A battery and a recording camera ride on this roof of a quadcopter's equipment cage, and together they press or pull on it with 5 N in 3 g turns. Positions are from the craft's centre, y toward the tail. Six M3 columns hold the roof at (±21.5, -98), (±21.5, -29) and (±21.5, 62). The battery, 35 mm wide, is held by a 20 mm strap centred on y = 34, the camera, also 35 wide, by another at y = -81. An aerial jack with a 6.35 mm thread comes up at (0, -44). An upright plate 1.6 thick ends in two 7 mm tabs at x = ±9, y = -97.8. The propeller discs begin 31.5 mm from the centre line. It should be as light as it can be; 2,000 a year, for dry weather.

The longest span between columns is 91 mm. If all 5 N sat in the middle of it, the bending would be 5 × 91/4 = 114 N·mm. The narrowest section of that span keeps 23 mm of width, and at 1.6 mm thick it sees about 12 MPa. Glass-epoxy of 400 MPa carries that easily and weighs little, so the plate is routed from 1.6 mm sheet.

It is 52 mm wide, 5.5 mm inside the propeller discs on each side, and 169 long, from -102.5 to 66.5. Strap slots 2.5 mm wide lie at x = ±21, outside the 35 mm loads, so the straps pull down round their sides. The two slot pairs in use are 27 and 31 mm long, which lets a 20 mm strap shift a little to suit the load. Two more pairs lie between them.

Five windows take out weight along the middle. The jack has a 6.5 mm hole, and the tab slots have 0.1 mm of play on each face.

The model, in build123d:

```python
"""Top plate."""

from build123d import *

SIDES = (-1, 1)
M3_CLEAR = 3.2
PLATE_T = 1.6
TAB_PLAY = 0.1
TOP_W, TOP_Y = 52, (-102.5, 66.5)
PLATE_R, WINDOW_R, SLOT_W = 3, 3, 2.5
COLUMN_X = 21.5
COLUMN_ROWS = (-98, -29, 62)
COLUMNS = [(s * COLUMN_X, y) for y in COLUMN_ROWS for s in SIDES]
TOP_WINDOWS = [(-66, -51, 26), (-35, -19, 24)]
TOP_HIDDEN_WINDOWS = [(-90, -72, 24), (-2, 20, 24), (28, 54, 24)]  # under camera and battery
TOP_SLOT_X, TOP_SLOTS = 21, [(-93, -66), (-59, -39), (-10, 10), (23, 54)]
CAMERA_TAB_W = 7
CAMERA_TAB_X = 9
CAMERA_PLATE_Y = -97
SMA_Y = -44
SMA_HOLE = 6.5


def windows(rows):
    with BuildSketch() as s:
        for y0, y1, width in rows:
            with Locations((0, (y0 + y1) / 2)):
                RectangleRounded(width, y1 - y0, WINDOW_R)
    return s.sketch


def side_slots(x, spans):
    with BuildSketch() as s:
        for y0, y1 in spans:
            with Locations([(k * x, (y0 + y1) / 2) for k in SIDES]):
                SlotOverall(y1 - y0, SLOT_W, rotation=90)
    return s.sketch


def tab_slots(places, width, thickness, play):
    """Round-ended slots whose straight part takes a square tab."""
    with BuildSketch() as s:
        with Locations(places):
            SlotCenterToCenter(width, thickness + 2 * play)
    return s.sketch


def camera_plate_slots():
    return tab_slots([(k * CAMERA_TAB_X, CAMERA_PLATE_Y - PLATE_T / 2) for k in SIDES], CAMERA_TAB_W, PLATE_T, TAB_PLAY)


with BuildPart() as plate:
    with BuildSketch():
        with Locations((0, sum(TOP_Y) / 2)):
            RectangleRounded(TOP_W, TOP_Y[1] - TOP_Y[0], PLATE_R)
    extrude(amount=PLATE_T)
    for cut in (windows(TOP_WINDOWS + TOP_HIDDEN_WINDOWS), side_slots(TOP_SLOT_X, TOP_SLOTS), camera_plate_slots()):
        extrude(cut, PLATE_T, mode=Mode.SUBTRACT)
    with Locations(COLUMNS):
        Hole(M3_CLEAR / 2)
    with Locations((0, SMA_Y)):
        Hole(SMA_HOLE / 2)

result = plate.part
```
